- Cross wall of a welded cart frame. It carries a travel gearbox on its front and two lift gear cases on its rear.
- Datum: x = 0 on the centre line, z = 0 is 14 mm below the floor's top. Side walls at x = ±436.5; covers rest at z = 163.
- Gearbox: M8 at (−100, 139), (48, 139), (±32, 35); a 39 mm sleeve turns at (0, 93).
- Each gear case, at ±x: M8 at (355.1, 92.7), (346.4, 127.6), (215.2, 128.9), (195.3, 105.4); 8 mm dowels at (358.5, 112.1), (201.3, 72.9).
- Hexagon shafts, 22.2 across flats, at (±310, 100), lowered in with the cases.
- Chains pass at |x| = 396 to 414, below z = 95.
- Cover screws M4 at x = ±262, ±360, ±392. Bars 4.76 thick hang 6 deep at x = ±252.
- Three cable bundles pass.
- Load per case: 630 N m, plus 3.8 kN of chain pull, which acts 89 mm behind this wall at −x and 114 mm behind it at +x.
- 200 a year.

Everything here lies in one plane, so a laser-cut plate does the job. S235 welds readily to the floor and walls.

The dowels take the load in the plate's plane. They stand 162 mm apart, so 630 N m puts 3.9 kN on each, and half the chain pull brings that to 5.8 kN at most. Of the 7.94 mm plate the lead-in chamfer leaves 7.44, so this is 5,800 / (8 × 7.44) = 97 MPa. Bending sets the thickness: the chain pulls up to 114 mm behind the plate and tips the case with 3.8 × 114 = 433 N m, which is 3.0 kN, out and in, on screw pairs 146 mm apart. Each M8 clamps with some 15 kN and bears 1.5 of pull, so the case stays flat on the plate and stiffens it. Under the outer pair the case reaches down to 40 mm above the floor, and from midway between the pairs to the plate's edge at x = ±374 there are 96 mm. So 3.0 × 40 = 120 N m bend a width of 96 mm: 120,000 / (96 × 7.94² / 6) = 119 MPa, against the 235 at which S235 yields.

The dowel holes are reamed to 7.98 for a press fit, through plate and case together, once the frame is welded and the case is screwed on; until then they stay drilled at 7.8, since pins pressed into two parts reamed apart would not line up; the M8 holes are 9 mm and leave the locating to the dowels.

The shaft openings are slots 34 mm wide and open at the top, because the shafts come down with their cases. They leave 4 mm beside the hexagon's corners. Below z = 104 the plate stops at x = ±374, which frees the chains; above that it reaches the side walls for welding.

The sleeve gets a 42 mm hole, and the cables three of 30 mm for grommets. The cover threads are tapped 9 mm deep into the top edge.

CAD program (build123d, mm):

```python
"""Partition, drawn flat: y is the cart's height z, and the program's z runs from the rear face to the front one."""

import math
from collections import namedtuple
from functools import cache
from build123d import *

SHEET = 3.04
THIN_PLATE = 4.76
PLATE = 7.94
WALL_T = 9.53
LEAD = 0.5  # lead-in chamfer of the reamed holes
WALL_OUT = 446
WALL_IN = WALL_OUT - WALL_T
FLOOR_Z = 14  # top of the floor
COVER_TOP = 166
CROSS_TOP = COVER_TOP - SHEET
GROMMET_HOLE = 30
LOOM_Z = 138
PARTITION_GROMMETS = (-160, 100, 145)
LOOM_BAR_X = 252
LOOM_NOTCH = 6
LOOM_BAR_PLAY = 0.4
DRIVE_Z = 93
TRAVEL_BOX_SCREWS = [(-100, 139), (48, 139), (-32, 35), (32, 35)]
OUTPUT_SLEEVE = 39
CAM_X = 310
CAM_Z = 100
HEX_BAR = 22.225
GEAR_TILT = 14
CASE_MOUNTS, CASE_PINS = [(-42, -18), (-42, 18), (85, 51), (110, 33)], [(-50, 0), (112, 0)]  # the pins take torque and chain pull
PIN_SEAT = 7.98
COVER_SCREW_X = 262
SLOT_COVER_XS = (360, 392)
PITCH = {3: 0.5, 4: 0.7, 5: 0.8, 6: 1.0, 8: 1.25, 10: 1.5, 12: 1.75}
CLEARANCE = {3: 3.4, 4: 4.8, 5: 5.5, 6: 6.6, 8: 9, 10: 11}
DOWN = (0, 0, -1)
SOUTH = (0, -1, 0)
Drilling = namedtuple("Drilling", "kind at way d depth through pitch sink", defaults=(0, 0))


def tapped(d, spots, way, depth, through=False, pitch=None):
    return [Drilling("tap", p, way, d, depth, through, pitch or PITCH[d]) for p in spots]


def reamed(d, spots, way, depth, through=True):
    return [Drilling("ream", p, way, d, depth, through, 0, d + 2 * LEAD) for p in spots]


def core(hole):
    """Diameter and full depth of the drill that comes before a tap or reamer."""
    if hole.kind == "tap":
        return round(hole.d - hole.pitch + 0.001, 1), hole.depth + 3 * hole.pitch
    if hole.kind == "ream":
        return (round(hole.d - 0.2, 1) if hole.d <= 13 else round(hole.d) - 0.5), hole.depth + 1.5
    return hole.d, hole.depth


@cache
def hole_room(hole):
    r = hole.d / 2
    mouth = [(hole.sink / 2, 0), (r, hole.sink / 2 - r)] if hole.sink else [(r, 0)]
    if hole.through or hole.kind in ("flat", "bore"):
        end = [(r, hole.depth), (0, hole.depth)]
    else:
        d, deep = core(hole)
        end = [(r, hole.depth), *([(d / 2, hole.depth), (d / 2, deep)] if deep > hole.depth else []), (0, deep + 0.3 * d)]
    with BuildPart() as room:
        revolve(half_section([(0, 0), *mouth, *end]), Axis.Z)
    return room.part


def drill(holes):
    """Hole feature: takes a table of holes out of the piece that is being built."""
    add([Location(Plane(h.at, z_dir=h.way)) * hole_room(h._replace(at=None, way=None)) for h in holes], mode=Mode.SUBTRACT)


def pair(apart):
    return [(-apart / 2, 0), (apart / 2, 0)]


def mirrored(points):
    """A closed outline from its right half."""
    return [*points, *((-x, y) for x, y in reversed(points))]


def half_section(points):
    return Face(Wire.make_polygon([(r, 0, z) for r, z in points]))


def cut_circles(d, spots):
    with Locations(*spots):
        Circle(d / 2, mode=Mode.SUBTRACT)


def outline(points, mode=Mode.ADD):
    area = sum(a[0] * b[1] - b[0] * a[1] for a, b in zip(points, points[1:] + points[:1]))
    Polygon(*(points if area > 0 else points[::-1]), align=None, mode=mode)


def in_case(side, spot):
    """A point of the lift gearbox on that side, as x and z of the cart."""
    tilt = math.radians(GEAR_TILT)
    u, v = spot
    return side * (CAM_X - u * math.cos(tilt) - v * math.sin(tilt)), CAM_Z - u * math.sin(tilt) + v * math.cos(tilt)


CROSS_WALL_HOLES = tapped(4, [(side * x, CROSS_TOP, PLATE / 2) for side in (-1, 1) for x in (COVER_SCREW_X, *SLOT_COVER_XS)], SOUTH, 9)
PARTITION_PIN_HOLES = reamed(PIN_SEAT, [(*in_case(side, p), PLATE) for side in (-1, 1) for p in CASE_PINS], DOWN, PLATE)


def top_notches(width):
    """For the cam shafts, and for the loom bars."""
    for x, _ in pair(2 * CAM_X):
        with Locations((x, CAM_Z + CROSS_TOP / 2)):
            SlotCenterToCenter(CROSS_TOP, width, rotation=90, mode=Mode.SUBTRACT)
    with Locations(*about((0, CROSS_TOP), pair(2 * LOOM_BAR_X))):
        Rectangle(THIN_PLATE + LOOM_BAR_PLAY, 2 * LOOM_NOTCH, mode=Mode.SUBTRACT)


def partition_blank():
    with BuildSketch() as blank:
        outline(mirrored([(374, FLOOR_Z), (374, 104), (WALL_IN, 104), (WALL_IN, CROSS_TOP)]))
        top_notches(HEX_BAR + 12)
        cut_circles(OUTPUT_SLEEVE + 3, [(0, DRIVE_Z)])
        cut_circles(CLEARANCE[8], TRAVEL_BOX_SCREWS + [in_case(side, p) for side in (-1, 1) for p in CASE_MOUNTS])
        cut_circles(GROMMET_HOLE, [(x, LOOM_Z) for x in PARTITION_GROMMETS])
    return blank.sketch


def about(centre, spots):
    return [(centre[0] + x, centre[1] + y) for x, y in spots]


with BuildPart() as wall:
    extrude(partition_blank(), PLATE)
    drill(CROSS_WALL_HOLES + PARTITION_PIN_HOLES)

result = wall.part
```
